A round vial rack has a floor plate, on which the vials stand, and a guide plate above it. Fifteen equal pieces keep the two apart, which makes 4,500 a year.

The floor's upper face is the datum, and the guide plate's underside must lie 32 mm above it. The floor is 3 mm thick and the guide plate 2 mm. Both have holes for M3 screws on each piece's axis. At ten of the fifteen places the upper screw first passes another plate and a spacer, and reaches only 4.5 mm below the guide plate. The others reach 6 mm, and the screws through the floor reach 5 mm.

The nearest vial is 28 mm across, and its axis is 21 mm away. People may lift the full rack by its upper plates, with 60 N of vials and bottles in it. It is wiped down after spills of dilute acid.

The nearest vial's wall is 7 mm from the axis. A round post of 7 mm leaves 3.5 mm there for a cloth, and still has 2 mm of metal round an M3 thread.

The length is 32 mm. Each end has an M3 thread 8 mm deep, more than the longest screw enters. The shortest still engages 4.5 mm, one and a half diameters, which is ample: with the load shared by the ten posts under the top plate, each sees 6 N of it.

At 4,500 a year the post is a simple job for a bar lathe: turn, chamfer 0.3 mm, drill and tap the front end, part off into a second spindle, and drill and tap the other end there. Both ends are alike, so it cannot be fitted upside down.

6061-T6 machines cleanly and keeps the rack light. A powder coat protects it from the acid. Both threads are plugged while it is coated, or the M3 screws would not enter.

CAD program (CadQuery, mm):

```python
"""Rack post."""

import math
import cadquery as cq

RACK_T = 2
RACK_FLOOR = 400.5
RACK_MIDDLE = 434.5
POST_D = 7
PITCH = {2.5: 0.45, 3: 0.5, 4: 0.7, 5: 0.8, 6.35: 0.907, 10: 1}  # 6.35 is 1/4-28 UNF


def tan(angle):
    return math.tan(math.radians(angle))


def tap_drill(d):
    return round((d - PITCH[d]) * 20) / 20


def tapped(d, depth):
    """Blind tapped holes, drilled three pitches deeper than the thread."""
    drill = tap_drill(d)
    drilled = depth + 3 * PITCH[d]
    return (
        cq.Workplane("XZ")
        .polyline([
            (0, 0),
            (d / 2, 0),
            (d / 2, depth),
            (drill / 2, depth),
            (drill / 2, drilled),
            (0, drilled + drill / 2 / tan(59)),
        ])
        .close()
        .revolve(360, (0, 0), (0, 1))
    )


d = POST_D
length = RACK_MIDDLE - RACK_T - RACK_FLOOR
thread = 3

hole = tapped(thread, 8)
body = (
    cq.Workplane("XY")
    .circle(d / 2)
    .extrude(length)
    .edges("%CIRCLE")
    .chamfer(0.3)
    .cut(hole)
    .cut(hole.mirror("XY", (0, 0, length / 2)))
)

result = body
```
